- Charges the battery and feeds a teaching satellite's bus; one of four stacked boards, 200 a year.
- Datum: midway between the front columns and between the column rows; x right, y rear.
- M3 studs: (±40.0, -42.87), (-36.2, 42.87), (37.47, 42.87).
- Bus: 26 columns at 2.54 mm, centred on x = 0.635; rows at y = 35.25, 37.79, 40.33 and 42.87. Pins 0.64 mm square.
- Battery socket, underneath: 13.44 mm wide, 8.46 mm deep, five 0.64 mm legs at 2.5 mm, 6.15 mm behind its middle; two 1.6 mm pegs, 10 mm apart, 1.03 mm in front of it. Its plug stands out 8.5 mm and is pulled by hand from the right.
- Off switch: a two-pin jumper, reached from the right.
- Probe pins at 2.54 mm: three threes at the front, two twelves at the left, one eight at the right.
- Two monitor wires, 1.3 mm over insulation, from below.
- Stack inside 100 x 100 mm.

Hands come in from the right, so the battery plug and the off switch go there. The board is FR4, 89 x 95 x 1.6 mm, etched, drilled and routed.

The battery socket's middle is at (30.8, 27.2), facing right. Its plug then ends at x = 43.5, 1 mm inside the edge, where fingers reach it and a knock does not. The legs get 1.2 mm holes and the pegs 1.7 mm holes, so the closer fit of the pegs sets the socket's place before soldering.

The jumper's two holes are at x = 41, centred on y = 17.8. Two empty places separate them from the eight probe pins, which makes the right pair easy to find when the jumper goes back.

Square pins measure 0.91 mm across corners, so all strips and the 104 bus contacts share 1.0 mm holes. The monitor wires' stripped ends use the same drill. Column holes are 3.2 mm.

The part in build123d (millimetres):

```python
"""Power board."""

import math
from build123d import *

BOARD_W, BOARD_D, BOARD_T, BOARD_CORNER = 89, 95, 1.6, 2
COLUMN_HOLE = 3.2
FRONT_SPAN, REAR_SPAN, ROW_SPAN, REAR_SHIFT = 80.01, 73.66, 85.73, 0.635
COLUMNS = [(-FRONT_SPAN / 2, -ROW_SPAN / 2), (FRONT_SPAN / 2, -ROW_SPAN / 2), (REAR_SHIFT - REAR_SPAN / 2, ROW_SPAN / 2), (REAR_SHIFT + REAR_SPAN / 2, ROW_SPAN / 2)]
PITCH = 2.54
PIN_HOLE = 1.0


def row(centre, count, angle=0, pitch=PITCH):
    """Evenly spaced places about a centre, along x or turned by angle."""
    steps = [(k - (count - 1) / 2) * pitch for k in range(count)]
    return [(centre[0] + s * math.cos(math.radians(angle)), centre[1] + s * math.sin(math.radians(angle))) for s in steps]


def bus_pins(centre):
    """The 52 contacts of one bus socket, in the order of their numbers."""
    return [p for at in row(centre, BUS_WAYS) for p in row(at, 2, 90)]


BUS_WAYS = 26
BUS_AT = [(REAR_SHIFT, ROW_SPAN / 2 - 2.5 * PITCH), (REAR_SHIFT, ROW_SPAN / 2 - 0.5 * PITCH)]
PACK_CONNECTOR = (5, 2.5, (13.44, 8.46, 3.48), 8.5, 1.7)  # Molex Nano-Fit 105313 with plug 105307
PH_LEGS_Y = 2.45
PACK_HOLE = 1.2
PACK_LEGS_Y = 6.15
PACK_PEG_HOLE = 1.7
PACK_PEGS_Y = -1.03


def legs(connector, at=(0, 0), angle=0, back=PH_LEGS_Y):
    """Where the legs of a socket stand, by back behind its middle, turned by angle."""
    turn = math.radians(angle)
    return row((at[0] - back * math.sin(turn), at[1] + back * math.cos(turn)), connector[0], angle, connector[1])


def pack_pegs(at=(0, 0), angle=0):
    """The pack socket's pegs stand in line with its outer legs."""
    return legs(PACK_CONNECTOR, at, angle, PACK_PEGS_Y)[::PACK_CONNECTOR[0] - 1]


SUN_STRIPS_AT = row((20.1, -43), 3, pitch=4 * PITCH)  # probe pins; no strip of this board takes a plug
SIDE_WAYS, SIDE_AT = 12, [(-41, -3), (-38.2, 7)]
SERVICE_WAYS, SERVICE_AT = 8, (41, 0)
ENABLE_AT = (SERVICE_AT[0], SERVICE_AT[1] + 7 * PITCH)  # a strip of its own, two empty places behind the service strip
PACK_SOCKET_AT = (30.8, 27.2)
MONITOR_HOLES = row((23, 8), 2, 90)
PACK_LEGS = legs(PACK_CONNECTOR, PACK_SOCKET_AT, 90, PACK_LEGS_Y)


def stack_outline(notch=None):
    """Corners of a stack board, counterclockwise."""
    x, y, c = BOARD_W / 2, BOARD_D / 2, BOARD_CORNER
    rear_left = [(notch[0] - x + c, y), (notch[0] - x, y - c), (notch[0] - x, y - notch[1] + c), (c - x - 1, y - notch[1]),
        (-x, y - notch[1] - 1)] if notch else [(c - x, y), (-x, y - c)]
    return [(-x, c - y), (c - x, -y), (x - c, -y), (x, c - y), (x, y - c), (x - c, y), *rear_left]


def drilled(outline, holes, thickness=BOARD_T):
    """A bare board from its outline and its round holes, given as (diameter, places)."""
    circles = [Wire.make_circle(diameter / 2, Plane((*at, 0))) for diameter, places in holes for at in places]
    with BuildPart() as board:
        extrude(Face(outline.wire(), circles), amount=thickness, dir=(0, 0, 1), clean=False)
    return board.part


def cornered(notch=None):
    with BuildSketch() as outline:
        Polygon(*stack_outline(notch), align=None)
    return outline.sketch


pins = [*(p for at in BUS_AT for p in bus_pins(at)), *(p for at in SUN_STRIPS_AT for p in row(at, 3)), *(p for at in SIDE_AT for p in row(at, SIDE_WAYS, 90)),
    *row(SERVICE_AT, SERVICE_WAYS, 90), *row(ENABLE_AT, 2, 90), *MONITOR_HOLES]

result = drilled(cornered(), [(COLUMN_HOLE, COLUMNS), (PIN_HOLE, pins), (PACK_HOLE, PACK_LEGS), (PACK_PEG_HOLE, pack_pegs(PACK_SOCKET_AT, 90))])
```
